A servo tilts a camera through a pair of equal spur gears, and this is the one on the camera's side. Its partner has 38 teeth of module 0.8 and 20° pressure angle, on an axis 30.4 mm away. With the cradle's face as zero, the partner's rim runs from 0.7 to 3.3 mm, and a fixed bearing arm passes at 4.3 mm, so nothing may stand out that far. The cradle offers a 6 mm square stub on the axis, 4 mm long, and two pilot holes for 2.2 mm tapping screws at 9 mm radius. Torque reaches 0.33 N m and the swing is 120° each way. The gear runs dry and unlubricated in a closed hull, with little play wanted in the picture; 40 a year.

Equal speed and the given distance fix 38 teeth of module 0.8. Acetal runs quietly without grease, and hobbing gives a truer tooth than printing would at this module, with no mould to pay for. The blank is turned and drilled, the square broached, then the teeth are cut 0.12 mm thin for backlash.

At 0.33 N m the tooth force is 0.33 / 0.0152 = 22 N. It acts on the partner's 2.6 mm rim: 22 / (2.6 · 0.8 · 0.38) = 28 MPa at the root, which acetal carries for short peaks.

The gear is 4 mm wide, so it covers the partner's rim with 0.7 mm to spare on each side and clears the bearing arm by 0.3 mm. The square hole is 6.3 mm for easy fitting, and the two screws take out its play. Their heads are 1.8 mm high and sit on a seat 2.1 mm up, just below the face.

The part in FreeCAD (millimetres):

```python
"""Camera gear."""

import FreeCAD as App
import Part
from FreeCAD import Vector
from math import acos, cos, degrees, radians, sin, tan

CLEAR = {2: 2.4, 2.5: 2.9, 3: 3.4, 4: 4.5, 6: 6.6, 12: 13.5}  # ISO 273 medium
MODULE = 0.8
TEETH = 38
GEAR_W = 4
BACKLASH = 0.12
SQUARE = 6
SIDES = (1, -1)
Z = Vector(0, 0, 1)


def polar(r, angle):
    return Vector(r * cos(radians(angle)), r * sin(radians(angle)), 0)


def hole(start, way, d, depth):
    return Part.makeCylinder(d / 2, depth, Vector(*start), way)


GEAR_SQUARE, GEAR_SCREW_R, GEAR_SEAT = SQUARE + 0.3, 9, 2.1  # the square only guides the gear on, and two sunk screws place it, clamp it and carry the torque


def spur_teeth():
    """Involute teeth of 20 degrees, a tooth on +x."""
    pitch = MODULE * TEETH / 2
    base, root, tip = pitch * cos(radians(20)), pitch - 1.25 * MODULE, pitch + MODULE
    involute = lambda r: degrees(tan(acos(min(base / r, 1))) - acos(min(base / r, 1)))
    half = lambda r: 90 / TEETH - degrees(BACKLASH / 2 / pitch) + involute(pitch) - involute(r)
    radii = [root + (tip - root) * k / 4 for k in range(5)]

    def flank(middle, s):
        curve = Part.BSplineCurve()
        curve.interpolate([polar(r, middle + s * half(r)) for r in radii[::-s]])
        return curve.toShape()

    edges = []
    for middle in [360 * k / TEETH for k in range(TEETH)]:
        edges.append(flank(middle, -1))
        edges.append(Part.Arc(*[polar(tip, middle + s * half(tip)) for s in (-1, 0, 1)]).toShape())
        edges.append(flank(middle, 1))
        edges.append(Part.Arc(*[polar(root, middle + a) for a in (half(root), 180 / TEETH, 360 / TEETH - half(root))]).toShape())
    return Part.Face(Part.Wire(edges)).extrude(Z * GEAR_W)


gear = spur_teeth()
gear = gear.cut(Part.makeBox(GEAR_SQUARE, GEAR_SQUARE, GEAR_W, Vector(-GEAR_SQUARE / 2, -GEAR_SQUARE / 2, 0)))
for s in SIDES:
    gear = gear.cut(hole((0, s * GEAR_SCREW_R, 0), Z, CLEAR[2], GEAR_W))
    gear = gear.cut(hole((0, s * GEAR_SCREW_R, GEAR_SEAT), Z, 4.6, GEAR_W))

result = gear
Part.show(result)
```
